An air hoist's hand control has two push valves, one for up and one for down. Design their moving part; 160 a year. The air is at 6 bar and may be damp.

Zero is the seat, the floor of a 12 mm chamber that is 16 mm deep and closed by a cover. From the seat a 7 mm bore leads to the outside. A 4.2 mm hole in its side, centred at 7 mm, takes the air away in one valve and brings it in the other, and a 7 mm stem seal sits between 16 and 20 mm. At rest a lever's flat blade crosses the axis at 24.7 mm, tilted by 12 degrees; pressed home, it has pushed your part in by 3.8 mm.

A spring on the cover, 7.7 mm inside and 11.3 long, pushes back with 13 N. Shut must mean tight. For inching, the first 2.4 mm should open no more than 3.5 mm2, and full travel at least 12.

Tightness comes from an O-ring, 5.5 x 2 mm, held in a groove under a 10 mm head. When shut, 1.7 mm remain between head and seat, so the ring is squeezed by 15%.

Behind the ring, a two-stage cone meters the air in the 7 mm bore. A short land of 6.95 mm comes first, then a slow taper to 6.7 mm, which opens 3.2 mm2 at 2.4 mm of lift. A steeper one follows and gives 14 mm2 at 3.8 mm. A neck of 3.5 mm lets the air reach the side hole.

The stem is 6.95 mm again where the seal runs. Its tip has a 7 mm crown, since the blade's angle changes as it swings, and ends at 24.5 mm, which leaves 0.1 mm of play so the lever can't hold the valve open. A 7 mm tail centres the spring and would meet the cover at 4.2 mm.

Stainless 303 turns well and doesn't rust in damp air. The part is turned from rod in one go and parted off.

The part in build123d (millimetres):

```python
"""Poppet. Its origin is on the seat. A long cone meters the air, the lever bears on its crowned tip, and its tail stops it against the cover."""

from math import cos, radians, sin
from build123d import *

PENDANT = (50, 46, 66)
CHANNEL_Y = 13
VALVE_DOWN = 26
SEAT_Y = -7
THROAT_D = 7
CHAMBER_L = SEAT_Y + PENDANT[1] / 2
LEVER_T = 4
LEVER_REST = 12
PIVOT_OUT = 5
PIVOT_DOWN = 8
POPPET_HEAD = (10, 3)
POPPET_SEAL = (5.5, 1.7)
POPPET_NECK = (3.5, 12.5)
POPPET_TAIL = 7
CROWN_R = 7
POPPET_CONE = [(THROAT_D - 0.05, 0.7), (6.7, 2.4), (5.4, 4)]  # opens to 3.2 mm2 over the first 2.4 mm of lift, for inching, and to 14 mm2 at 3.8 mm
VALVE_LIFT, STEM_PLAY = 4.2, 0.1
STEM_TIP = round(CHANNEL_Y + PIVOT_OUT - SEAT_Y + CROWN_R - STEM_PLAY + ((VALVE_DOWN - PIVOT_DOWN) * sin(radians(LEVER_REST)) - LEVER_T - CROWN_R) / cos(radians(LEVER_REST)), 1)


def half_section(*corners):
    """The outline of a round piece from corners (diameter, z) or (diameter, z, chamfer)."""
    plain, points = [Vector(c[0] / 2, c[1]) for c in corners], []
    for k, corner in enumerate(corners):
        sides = (plain[k - 1], plain[(k + 1) % len(plain)])
        points += [plain[k] + (side - plain[k]).normalized() * corner[2] for side in sides] if len(corner) > 2 else [plain[k]]
    with BuildSketch(Plane.XZ) as outline:
        with BuildLine():
            Polyline(*points, close=True)
        make_face()
    return outline.sketch


def band(inner, outer, z, wide):
    return half_section((inner, z), (outer, z), (outer, z + wide), (inner, z + wide))


def poppet_grooves():
    """Seat ring and air neck, as (root, z, width)."""
    return [(POPPET_SEAL[0], -POPPET_SEAL[1], 2.1), (POPPET_NECK[0], POPPET_CONE[-1][1], POPPET_NECK[1] - POPPET_CONE[-1][1])]


stem, seal, head, tail = THROAT_D - 0.05, -POPPET_SEAL[1], -POPPET_SEAL[1] - POPPET_HEAD[1], VALVE_LIFT - CHAMBER_L
with BuildPart() as poppet:
    revolve(half_section((0, tail), (POPPET_TAIL, tail, 0.5), (POPPET_TAIL, head), (POPPET_HEAD[0], head), (POPPET_HEAD[0], seal), (stem, seal), *POPPET_CONE,
                         (stem, POPPET_CONE[-1][1] + 1), (stem, STEM_TIP - 1), (0, STEM_TIP - 1)), Axis.Z)
    with BuildSketch(Plane.XZ):
        with Locations((0, STEM_TIP - CROWN_R)):
            Circle(CROWN_R)
        with Locations((0, STEM_TIP - 1)):
            Rectangle(stem / 2, 2, align=Align.MIN, mode=Mode.INTERSECT)
    revolve(axis=Axis.Z)
    for root, z, wide in poppet_grooves():
        revolve(band(root, THROAT_D, z, wide), Axis.Z, mode=Mode.SUBTRACT)

result = poppet.part
```
